This is the floor of a robot's wire feeder, 200 a year; it carries 15 kg. Datum: middle of its underside, x toward the torch.

- Case: 1.2 mm sheet, 228 x 216 mm outside. M4 screws at z = 16 enter from each long side at x = ±66 and from the front at y = -32; two enter from the back at (y, z) = (20, 72) and (56, 72).
- Below: four M6 screws at x = -54 and 66, y = ±26, in insulating bushes with 8.8 mm shanks; a cable gland 15 mm across at (-4, -30); a cable stay with M6 threads at (0, 54) and (92, 54).
- Above: feed unit on four M4 at x = -45 and 65, y = 80 and 94.
- Back: gas valve with M16 neck at (76, 38) and welding plug with M20 neck at (34, 38), reached through a notch in the case, 62 mm high. Someone will tug on those cables.

The thin case can't hold cables or threads, so the tray does both. I fold it from one S235 blank, 4 mm thick: that gives an M4 screw a full diameter of thread without weld nuts.

Two flanges, 26 mm high, run along the sides and stiffen the floor. A tab 30 mm wide stands up at the front. All three take the case's screws. Their outer faces, like that of the upright at the back, lie 0.5 mm inside its walls. A gap of 0.1 mm would be 0.35 mm short, and the case would jam: paint on both takes about 0.15 mm, and a fold strays by about 0.3 mm. With 0.5 mm the case slips over, and its screws draw the thin walls in.

At the back an upright, 86 mm wide and 82 mm high, carries the gas valve and the plug in holes of 16.2 and 20.2 mm. It reaches above the notch, so the case's back can be screwed to it. A tug on a cable goes into 4 mm steel, not into the sheet.

The bushes get 9 mm holes and the gland 22 mm, so the tray touches neither the screws nor the gland. Every bend has a 4 mm inner radius. Threads are drilled and tapped after folding: the feed unit's two at y = 94 end about 2 mm from a bend, which would pull holes cut in the blank out of round.

The model, in CadQuery:

```python
"""Feeder tray."""

import cadquery as cq

CLEAR = {3: 3.4, 4: 4.5, 5: 5.5, 6: 6.6, 8: 9, 10: 11, 12: 13.5}
FEEDER_PADS, PAD_HALF, FEEDER_LEAD = (-70, 50), 35, (-20, -30)
FEEDER_X = -16
CASE_L = 228
CASE_HALF = 108
CASE_T = 1.2
TRAY_T, TRAY_FLANGE, TRAY_TAB = 4, 26, (-32, 30)
TRAY_GAP = 0.5  # to the case's walls, for paint and for folds that stray
TRAY_HALF, TRAY_END = CASE_HALF - CASE_T - TRAY_GAP, CASE_L / 2 - CASE_T - TRAY_GAP
TRAY_L = 2 * (TRAY_END - 2 * TRAY_T - 2)
WIRE_Y = 54
GAS_AT, CURRENT_AT = (76, 38), (34, 38)
UPRIGHT_Y = (10, 96)
UPRIGHT_H = 82
UPRIGHT_SCREWS = [(20, 72), (56, 72)]
CASE_SCREWS_X = (-66, 66)
CASE_SCREW_Z = 16


def corners(a, b, x=0, y=0):
    return [(x + i * a / 2, y + j * b / 2) for i, j in ((1, 1), (-1, 1), (-1, -1), (1, -1))]


TRAY_SPOTS = corners(FEEDER_PADS[1] - FEEDER_PADS[0], 2 * PAD_HALF - 18, sum(FEEDER_PADS) / 2 - FEEDER_X)
LEAD_SPOT = (FEEDER_LEAD[0] - FEEDER_X, FEEDER_LEAD[1])
FEED_SPOTS = corners(110, 14, 10, 87)
STAY_X = (0, 92)
LEAD_HOLE = 22


def bent_tab(width, height):
    """A sheet that runs from the middle of the tray to its +X end and turns up there."""
    block = cq.Workplane("XY").box(TRAY_END, width, height, centered=(False, True, False))
    corner = "|Y and >X and <Z"
    inside = block.translate((-TRAY_T, 0, TRAY_T)).edges(corner).fillet(TRAY_T)
    return block.edges(corner).fillet(2 * TRAY_T).cut(inside)


channel_inside = (
    cq.Workplane("XY", origin=(0, 0, TRAY_T))
    .box(TRAY_L, 2 * (TRAY_HALF - TRAY_T), TRAY_FLANGE, centered=(True, True, False))
    .edges("|X and <Z").fillet(TRAY_T)
)
tab = bent_tab(TRAY_TAB[1], TRAY_FLANGE).translate((0, TRAY_TAB[0], 0))
upright = (
    bent_tab(UPRIGHT_Y[1] - UPRIGHT_Y[0], UPRIGHT_H)
    .mirror("YZ")
    .translate((0, sum(UPRIGHT_Y) / 2, 0))
)

tray = (
    cq.Workplane("XY")
    .box(TRAY_L, 2 * TRAY_HALF, TRAY_FLANGE, centered=(True, True, False))
    .edges("|X and <Z").fillet(2 * TRAY_T)
    .cut(channel_inside)
    .union(tab)
    .union(upright)
)

# holes in the floor
tray = (
    tray.copyWorkplane(cq.Workplane("XY", origin=(0, 0, TRAY_T)))
    .pushPoints(TRAY_SPOTS).hole(9)
    .pushPoints([(x, WIRE_Y) for x in STAY_X]).hole(CLEAR[6])
    .pushPoints([LEAD_SPOT]).hole(LEAD_HOLE)
    .pushPoints(FEED_SPOTS).hole(4)
)

# case screws, through both flanges and the tab
tray = (
    tray.copyWorkplane(cq.Workplane("XZ", origin=(0, -TRAY_HALF, CASE_SCREW_Z)))
    .pushPoints([(x, 0) for x in CASE_SCREWS_X]).hole(4)
    .copyWorkplane(cq.Workplane("YZ", origin=(TRAY_END, 0, 0)))
    .pushPoints([(TRAY_TAB[0], CASE_SCREW_Z)]).hole(4, TRAY_T)
)

# holes in the upright
tray = (
    tray.copyWorkplane(cq.Workplane("YZ", origin=(TRAY_T - TRAY_END, 0, 0)))
    .pushPoints([GAS_AT]).hole(16.2)
    .pushPoints([CURRENT_AT]).hole(20.2)
    .pushPoints(UPRIGHT_SCREWS).hole(4)
)

result = tray
```
